The nut pulls a vacuum gauge's sealing bead into a flat metal gasket on the chamber's male 7/8-14 UNF fitting (22.23 × 1.814 mm), and stays captive on the gauge. Taking the bead's plane as datum, the nut's mouth lies 14.2 mm in front when tight and the 19.8 mm gasket lies at the bead; behind it come a 20.1 mm collar that ends at 4.8 mm, a 15.2 mm neck, and screw heads at 26.85 mm, which stop the nut when it is drawn back to bare the bead. It is tightened with a 27 mm spanner an eighth of a turn past finger tight, again at each new gasket, works at up to 100 °C and is baked at up to 110 °C, must let helium reach the gasket for leak tests, and is needed 3,000 times a year.

The collar decides the inside. The nut's floor lies 14.2 + 4.8 = 19 mm from the mouth, and a 15.5 mm back bore passes the neck but holds the collar by 2.3 mm all round. The back wall is 3.4 mm, so the nut is 22.4 mm long. Drawn back to the screw heads, its mouth stands 26.85 − 22.4 = 4.45 mm behind the bead.

The thread stops at 11.5 mm. A 1.5 mm ramp then leads into a plain 20.4 mm bore, which centres the gasket within 0.3 mm. A 2.4 mm hole drilled right across at the bead's plane gives helium two ways in.

I turn it from 316L bar and mill the hexagon 27 mm across flats, which leaves 2.4 mm of wall outside the thread. Stainless threads tend to gall when they are tightened again and again, so this one is silvered.

CAD program (build123d, mm):

```python
"""Nut. Its mouth is at z = 0 and z runs back toward the gauge; the bead's plane, the brief's datum, lies at z = 14.2 when the nut is tight."""

from math import radians, tan
from build123d import *

THREAD_D = 22.23
THREAD_CORE = 20.4
THREAD_L = 11.5
NUT_AF = 27
NUT_CORNERS = 30.8
NUT_L = 22.4
NUT_BACK_BORE = 15.5
NUT_COLLAR_D, NUT_COLLAR_L, NUT_FACE_D, NUT_CHAMFER = 26.5, 2.5, 26.5, 30
MOUTH_D, LEAK_D = 23, 2.4
RUN_OUT = 1.5  # a ramp behind the thread leads collar and gasket into the plain core, which centres them
BEAD_DEPTH = 14.2
COLLAR_END = 4.8
BREAK = 0.3
NUT_FLOOR = BEAD_DEPTH + COLLAR_END


def radial(angle, r, z):
    """A place on a round wall, with its z pointing outward."""
    return Rot(0, 0, angle) * Pos(r, 0, z) * Rot(0, 90, 0)


def turned(*points):
    """The solid of a closed (r, z) outline."""
    with BuildPart() as body:
        with BuildSketch(Plane.XZ):
            Polygon(*points, align=None)
        revolve(axis=Axis.Z)
    return body.part


NUT_BEVEL = (NUT_CORNERS - NUT_FACE_D) / 2 * tan(radians(NUT_CHAMFER))

hex_end = NUT_L - NUT_COLLAR_L
with BuildPart() as nut:
    add(turned((MOUTH_D / 2, 0), (NUT_FACE_D / 2, 0), (NUT_CORNERS / 2, NUT_BEVEL), (NUT_CORNERS / 2, hex_end - NUT_BEVEL),
               (NUT_COLLAR_D / 2, hex_end), (NUT_COLLAR_D / 2, NUT_L - BREAK), (NUT_COLLAR_D / 2 - BREAK, NUT_L),
               (NUT_BACK_BORE / 2, NUT_L), (NUT_BACK_BORE / 2, NUT_FLOOR), (THREAD_CORE / 2, NUT_FLOOR), (THREAD_CORE / 2, THREAD_L + RUN_OUT),
               (THREAD_D / 2, THREAD_L), (THREAD_D / 2, (MOUTH_D - THREAD_D) / 2)))
    with BuildSketch():
        RegularPolygon(NUT_AF / 2, 6, major_radius=False, rotation=30)
    extrude(amount=NUT_L, mode=Mode.INTERSECT)
    with Locations(radial(0, NUT_AF / 2, BEAD_DEPTH)):
        Hole(LEAK_D / 2)

result = nut.part
```
